A gas spring that balances a robot's lower arm pulls with up to 32.8 kN on a spherical bearing, 40 mm in bore and 28 mm wide, whose middle stands 43 mm off a milled face on the arm. Design the pin that carries it from one side only: the iron behind the face is 46 mm deep, a crank swings past 34 mm from the pin's axis at its closest, and the crank's disc lies 86 mm off the face. The arm swings 75° each way in coolant mist, and 1,000 robots a year use one pin each.

An overhung pin has two jobs: shear, and a moment of 32.8 × 43 = 1,410 N m. I split them. A pressed 50 mm pilot, 15 mm long, takes the shear, at a bearing pressure of 32,800 / (50 × 15) = 44 MPa. A 66 mm collar, drawn down by one M16 screw through the pin, takes the moment. Inside its chamfers the collar bears from 52 to 64 mm across, so at 116 kN of preload it starts to lift at 116 × (64² + 52²) / (8 × 64) = 1,540 N m; that is a narrow margin, with the pilot's help not counted.

A larger collar would come too close to the crank. The pin and its screw head end 79 mm off the face, short of the disc.

At the journal's root the lever is 14 mm, and the 40 mm section with its 17.5 mm hole sees 76 MPa, so quenched and tempered 42CrMo4 has plenty in hand. A circlip groove keeps the bearing on. The fillet at the journal's root is only 0.5 mm: a bearing of this size can have a bore corner as small as 0.6 mm, and on a 0.8 mm fillet it would stand 0.2 mm off its shoulder, where the circlip has 0.1 mm to spare. So small a fillet raises the stress there about 2.6 times, to some 200 MPa, which is still well within the steel's fatigue strength. The pin is turned, ground on its seats and blackened.

The model, in FreeCAD:

```python
"""Balancer pin. One screw draws its collar down on the lower arm and so takes the moment; the pressed pilot takes the shear."""

import math
import FreeCAD as App
import Part
from FreeCAD import Vector

PRESS = 0.02
SEAT = 0.01
CLEAR = {3: 3.4, 4: 4.5, 5: 5.5, 6: 6.6, 8: 9, 10: 11, 12: 13.5, 16: 17.5, 20: 24}
CIRCLIP = {  # DIN 471, by shaft
    15: dict(groove=14.3, slot=1.1),
    30: dict(groove=28.6, slot=1.6),
    40: dict(groove=37.5, slot=1.85),
    65: dict(groove=62, slot=2.65)}
BALANCER = dict(x=-75)  # x: the gas spring's plane, measured across the arm
ROD_END = dict(bore=40, ring=28)
BALANCER_PIN = dict(seat=-32, pilot=(50, 15), collar=66, shoulder=(47, 3), past=6, root=0.5, screw=16)  # seat: the arm's milled face, measured like BALANCER's x; root: a fillet inside the bearing's bore corner, which can be as small as 0.6; the collar clears the crank by 1 mm at its closest


def circlip_groove(d, z):
    """Beside the face at z that the ring holds."""
    size = CIRCLIP[d]
    outside = Part.makeCylinder((d + 1) / 2, size["slot"], Vector(0, 0, z))
    return outside.cut(Part.makeCylinder(size["groove"] / 2, size["slot"], Vector(0, 0, z)))


def balancer_journal():
    """From the pin's seat: where the rod end's ring begins and ends, and where the pin ends."""
    start = BALANCER_PIN["seat"] - BALANCER["x"] - ROD_END["ring"] / 2
    return start, start + ROD_END["ring"], start + ROD_END["ring"] + BALANCER_PIN["past"]


p = BALANCER_PIN
start, ring, end = balancer_journal()
edge, root = 1, p["root"]

# Radii
journal = (ROD_END["bore"] + SEAT) / 2
pilot = p["pilot"][0] / 2 + PRESS
collar = p["collar"] / 2
shoulder = p["shoulder"][0] / 2
bore = CLEAR[p["screw"]] / 2

# Heights
bottom = -p["pilot"][1]
collar_top = start - p["shoulder"][1]

# Half section, from the top of the root fillet round to its foot
outline = Part.makePolygon([Vector(x, 0, z) for x, z in (
    (journal, start + root),
    (journal, end - edge),
    (journal - edge, end),
    (bore + edge, end),
    (bore, end - edge),
    (bore, bottom + edge),
    (bore + edge, bottom),
    (pilot - edge, bottom),
    (pilot, bottom + edge),
    (pilot, 0),
    (collar - edge, 0),
    (collar, edge),
    (collar, collar_top - edge),
    (collar - edge, collar_top),
    (shoulder, collar_top),
    (shoulder, start - edge),
    (shoulder - edge, start),
    (journal + root, start))])
middle = root * (1 - math.sqrt(0.5))
fillet = Part.Arc(Vector(journal + root, 0, start),
                  Vector(journal + middle, 0, start + middle),
                  Vector(journal, 0, start + root)).toShape()
section = Part.Face(Part.Wire(outline.Edges + [fillet]))

pin = section.revolve(Vector(0, 0, 0), Vector(0, 0, 1), 360)
pin = pin.cut(circlip_groove(ROD_END["bore"], ring))

result = pin
Part.show(result)
```
